Thumb and finger turn this part to clamp and free the blade of a block plane, often with oily hands, at 0.3 to 0.6 N m. It is fixed for good on a hardened steel stem. Heights run from the stem's 12 mm wide shoulder, on which the part sits. The plain shank is 6.45 mm across up to 7 mm, with a straight knurl 6.535 to 6.6 mm over its crests from 1 to 5 mm; above that is an M6 thread. The shoulder's inside corner has a 0.3 mm radius. The cap's boss faces the part at 15 mm, and the part climbs 4.5 mm toward it in use. The front of the rim dips between walls 36.4 mm apart. The maker is a foundry that needs 10,000 a year and wants little machining.

At 32 mm across, the rim asks 0.6 / 0.016 = 38 N of the fingers for the firmest turn, and it passes between the walls. Twenty-two flutes, 1 mm deep, give oily fingers a hold. They are cast in with draft, so the grip needs no cutting.

Grey iron suits the foundry, and the hardened knurl can cut into it. The bore is reamed to 6.5 mm, so even the smallest knurl bites. Its mouth opens to 7.3 mm to clear the radius at the shoulder.

The wheel is 7 mm thick, which leaves 3.5 mm under the boss when it is run up. A 2 mm recess in the top leaves a 5 mm web, and the whole knurl sits within that web, below the thin top of the hub. Three 6 mm holes take out about 3 g. The underside is faced, and the holes and bore are made in the same set-up. Japanning keeps off rust.

CAD program (CadQuery, mm):

```python
"""Wheel."""

import cadquery as cq

DRAFT = 1.5
STOCK = 1.5
RIM_R = 1
WHEEL_BORE, BORE_MOUTH = 6.5, 7.3
WHEEL_D, WHEEL_T, WHEEL_EDGE_R = 32, 7, 0.5
FLUTES, FLUTE_D, FLUTE_DEPTH = 22, 2.5, 1
RECESS_D, RECESS_DEPTH, HUB_D, HUB_FOOT_D = 27, 2, 9.5, 12
HOLES, HOLE_D, HOLE_CIRCLE, FIRST_HOLE = 3, 6, 18, 48


def wheel_casting():
    """The wheel as it leaves the sand, with stock on the underside."""
    flute = (
        cq.Workplane("XY")
        .cylinder(3 * WHEEL_T, FLUTE_D / 2)
        .rotate((0, 0, 0), (0, 1, 0), -DRAFT)
        .val()
    )
    flutes = (
        cq.Workplane("XY")
        .polarArray(WHEEL_D / 2 + FLUTE_D / 2 - FLUTE_DEPTH, 0, 360, FLUTES)
        .eachpoint(lambda loc: flute.moved(loc))
    )
    recess = (
        cq.Workplane("XZ", origin=(0, 0, WHEEL_T))
        .polyline(
            [
                (HUB_D / 2, 0),
                (HUB_FOOT_D / 2, -RECESS_DEPTH),
                (RECESS_D / 2 - RECESS_DEPTH, -RECESS_DEPTH),
                (RECESS_D / 2, 0),
            ]
        )
        .close()
        .revolve(360, (0, 0, 0), (0, 1, 0))
    )
    return (
        cq.Workplane("XY", origin=(0, 0, -STOCK))
        .circle(WHEEL_D / 2)
        .extrude(WHEEL_T + STOCK, taper=DRAFT)
        .cut(flutes)
        .edges()
        .filter(lambda e: e.Length() > WHEEL_T)
        .fillet(RIM_R)
        .faces(">Z")
        .edges()
        .fillet(WHEEL_EDGE_R)
        .cut(recess)
    )


stock = cq.Workplane("XY").circle(WHEEL_D).extrude(-2 * STOCK)

wheel = (
    wheel_casting()
    .cut(stock)
    .faces("<Z")
    .workplane(origin=(0, 0, 0))
    .cskHole(WHEEL_BORE, BORE_MOUTH, 90)
    .copyWorkplane(cq.Workplane("XY", origin=(0, 0, WHEEL_T)))
    .polarArray(HOLE_CIRCLE / 2, FIRST_HOLE, 360, HOLES)
    .hole(HOLE_D)
)

result = wheel
```
